During launch a folded space arm is held at its elbow by one pin in a lined socket of the spacecraft. You are designing that pin.

It stands in an aluminium lug, 24 mm thick across the pin. Datum is the lug's outer face. The lug has a reamed hole, 13.00 mm across and 19 mm deep, with an M3 thread from the side that meets it 14.75 mm below the face. The socket takes an 11 mm pin and holds it between 12 and 29 mm above the face. To release the arm the socket opens, and the pin must leave it sideways without sticking.

Launch puts 1,000 N across the pin, 20 mm above the face, in any direction. The lug is wrapped in insulation up to 12 mm above the face; the pin's end is bare to space, and should leak little heat. Four a year.

Heat decides the material: titanium grade 2 conducts roughly an eighth of what aluminium does, and it is strong enough. It is turned in one piece.

Bare titanium galls, however, and after the shaking of launch it could stick in the socket. So a bonded dry film of molybdenum disulphide, 0.01 mm thick, covers the pin from 12 mm above the face to the tip, on metal turned to 10.98 mm. The film radiates more heat than bare metal, but still little: at 20 °C the end's 620 mm² would shed 0.26 W even if it were quite black.

Over its film the pin is 11 mm across, and it ends 29 mm above the face. A 2.5 mm chamfer at the tip guides it into the socket. A 16 mm collar, 2 mm thick, seats on the lug and tapers to 10.98 mm at 7 mm height, well short of the socket.

The weakest place is where the taper ends: 1,000 N × 13 mm / 130 mm³ = 100 MPa. At the face, the 13 mm shank sees 92 MPa. The metal yields at about 275 MPa.

The shank is 18 mm long. Its first 12.5 mm are 13.02 mm across, a press fit. A sharp lower edge would shave the aluminium as it goes in, so over the next 0.5 mm the shank narrows to 12.8 mm, which enters the hole freely. Below lies an 11 mm groove for the M3 set screw's tip, so the pin cannot creep out, then a slimmer end that starts it straight.

The model, in FreeCAD:

```python
"""Stub pin."""

import FreeCAD as App
import Part
from FreeCAD import Vector

TIGHT = 0.02  # the interference of a press fit
LEAD = 0.5  # lead-in chamfer
EDGE = 0.3  # broken edge
STUB_PIN_D = 11  # over the film
FILM = 0.01  # bonded molybdenum disulphide, from 12 above the lug's face to the tip
STUB_PIN_SEAT = -128
STUB_PIN_TIP = -157
STUB_SHANK, STUB_COLLAR, STUB_GROOVE = (13, 18), (16, 2, 7), (11, 13, 16.5)


def chamfered(outline):
    """The corners, on the XZ plane, of a turned outline of (diameter, z) or (diameter, z, chamfer)."""
    points, out = [Vector(p[0] / 2, 0, p[1]) for p in outline], []
    for k, corner in enumerate(outline):
        here, sides = points[k], (points[k - 1], points[(k + 1) % len(points)])
        out += [here + (side - here).normalize() * corner[2] for side in sides] if len(corner) > 2 else [here]
    return out


def turned(outline):
    points = chamfered(outline)
    half_section = Part.Face(Part.makePolygon(points + points[:1]))
    return half_section.revolve(Vector(0, 0, 0), Vector(0, 0, 1), 360)


STUB_PIN_LENGTH = STUB_PIN_SEAT - STUB_PIN_TIP
STUB_PIN_BARE = STUB_PIN_D - 2 * FILM  # the metal under the film
STUB_PRESS, STUB_LEAD = STUB_SHANK[0] + TIGHT, STUB_SHANK[0] - 0.2  # the press length narrows to STUB_LEAD at its lower end
STUB_PIN_OUTLINE = [(0, -STUB_SHANK[1]), (STUB_LEAD, -STUB_SHANK[1], LEAD), (STUB_LEAD, -STUB_GROOVE[2]), (STUB_GROOVE[0], -STUB_GROOVE[2]), (STUB_GROOVE[0], -STUB_GROOVE[1]),
                    (STUB_LEAD, -STUB_GROOVE[1]), (STUB_PRESS, LEAD - STUB_GROOVE[1]), (STUB_PRESS, 0), (STUB_COLLAR[0], 0, EDGE), STUB_COLLAR[:2],
                    (STUB_PIN_BARE, STUB_COLLAR[2]), (STUB_PIN_BARE, STUB_PIN_LENGTH, 2.5), (0, STUB_PIN_LENGTH)]

result = turned(STUB_PIN_OUTLINE)
Part.show(result)
```
